For exchange, a breaker of about 35 kg is pulled 200 mm out of its cradle on two rails, of which this is the right one, with a hold for the hand in front. Measured from the front roller's axis with the rail pushed in, a second roller lies 46 mm behind, both 18 mm across and fixed, and they must also end the travel; the breaker's 12 mm pins drop in from above, 25 and 155 behind and 34 up, between collars 4.8 apart, and in the cradle a keeper 1 above them stops them from lifting; the breaker's weight acts 73 behind. Outside the rail a hook turns on a 10 mm stud 25 ahead and 16 up, its 6 mm peg swings up 19° from 5 behind and 37 up, and its spring's 4 mm grooved pin stands 20 ahead and 8 down; a short circuit throws 3.9 kN forward through this rail into the stud, a wall stands 260 behind, and 4,000 are made yearly.

The rail is one 4 mm plate, laser cut, folded once and zinc plated. The hole for the spring's pin is drawn at 3.97 mm to show the press fit, but a grooved pin holds in a plain 4 mm hole, so it is cut small and drilled out. It fits between the pins' collars with 0.4 mm of play on each side.

A single slot, 18.2 mm high, runs on both rollers. Its ends stop the rail after 200 mm, so no separate stops are needed.

Two notches, open at the top, take the carrying pins. The rear one leaves 18.9 mm of plate above the slot, which has to bear the overhang when the rail is out. Half the weight, 172 N, acts 82 mm ahead of it, which makes 14.1 N m. The strip below the slot, 4 x 8.9 mm, is stressed more, since the rear roller holds the rail's tail down on it. With the rail 155 mm out, the front roller stands under the notch and the rear one presses with 14,100 / 46 = 307 N, 54 mm from the slot's rear end. Taken as a beam that only rests on the slot's ends, 264 mm apart, the strip bears 13.2 N m, or 250 MPa. It also passes 63 N on to the slot's front end, 164 mm ahead of the notch, so that the plate there bears 14.1 + 10.3 = 24.4 N m on 4 x 18.9 mm, or 102 MPa.

A short circuit loads the holes. At the stud's hole, 3,900 / (10 x 4) = 98 MPa, and the notches take the same thrust. It enters 18 mm above the stud, and so lifts the rail's tail with 70.2 N m until the rear pin meets its keeper, which holds it down with 70,200 / 155 = 453 N. If the front pin alone passes the thrust on, the plate under its notch, 130 mm ahead of the rear one, bears 58.9 N m on 4 x 18.9 mm, or 247 MPa. That is about as much as in the strip below the slot, so I choose S355, which leaves both a factor of 1.4; S235 could yield there.

A third notch lets the hook's peg swing. The front end is folded inward as a grip, 58 mm high, because the hook lies outside.

The part in CadQuery (millimetres):

```python
"""Right rail, pushed in. x runs outward from the breaker's middle, y back and z up; the front roller's axis lies at y = 100, z = 108."""

from math import atan2, cos, degrees, dist, radians, sin
import cadquery as cq

PLAY = 0.2  # of the rollers in the slot's height
TIGHT = 0.03  # interference of the spring's pressed pin
CARRY_PINS = [(125, 142), (255, 142)]
CRADLE_FRONT = 55
RAIL_X = 191
RAIL_T = 4
RAIL_Z = 108
RAIL_TRAVEL = 200
RAIL_STUDS = [(100, RAIL_Z), (146, RAIL_Z)]
RAIL_ROLLER_D = 18
RAIL_LATCH = (75, 124)
LATCH_PEG = (105, 145)
RAIL_PEG = (80, 100)
RAIL_LATCH_LIFT = 19


def polar(centre, radius, angle):
    return centre[0] + radius * cos(radians(angle)), centre[1] + radius * sin(radians(angle))


def heading(a, b):
    return degrees(atan2(b[1] - a[1], b[0] - a[0]))


def swung(point, centre, angle):
    return polar(centre, dist(centre, point), heading(centre, point) + angle)


web = cq.Workplane("YZ", origin=(RAIL_X, 0, 0))


def slot(a, b, width):
    """A cutter through the web, its end centres at a and b in (y, z)."""
    middle = ((a[0] + b[0]) / 2, (a[1] + b[1]) / 2)
    return web.pushPoints([middle]).slot2D(dist(a, b) + width, width, heading(a, b)).extrude(RAIL_T)


def disc(diameter, centre):
    return web.pushPoints([centre]).circle(diameter / 2).extrude(RAIL_T)


# the front end is the grip
rail = (
    cq.Workplane("XY", origin=(0, 0, 90))
    .moveTo(177, CRADLE_FRONT)
    .lineTo(RAIL_X + RAIL_T - 10, CRADLE_FRONT)
    .tangentArcPoint((10, 10), relative=True)
    .lineTo(RAIL_X + RAIL_T, 359)
    .lineTo(RAIL_X, 359)
    .lineTo(RAIL_X, CRADLE_FRONT + RAIL_T + 6)
    .tangentArcPoint((-6, -6), relative=True)
    .lineTo(177, CRADLE_FRONT + RAIL_T)
    .close()
    .extrude(148 - 90)
)

rail = rail.cut(slot((RAIL_STUDS[0][0] + 0.1, RAIL_Z), (RAIL_STUDS[1][0] + RAIL_TRAVEL - 0.1, RAIL_Z), RAIL_ROLLER_D + PLAY))
for y, z in CARRY_PINS:
    rail = rail.cut(slot((y, z + 0.1), (y, z + 20), 12.2))
rail = rail.cut(disc(10, RAIL_LATCH)).cut(disc(4 - TIGHT, RAIL_PEG))
rail = rail.cut(slot(*[swung(LATCH_PEG, RAIL_LATCH, lift) for lift in (0.4, RAIL_LATCH_LIFT)], 6.5))

result = rail
```
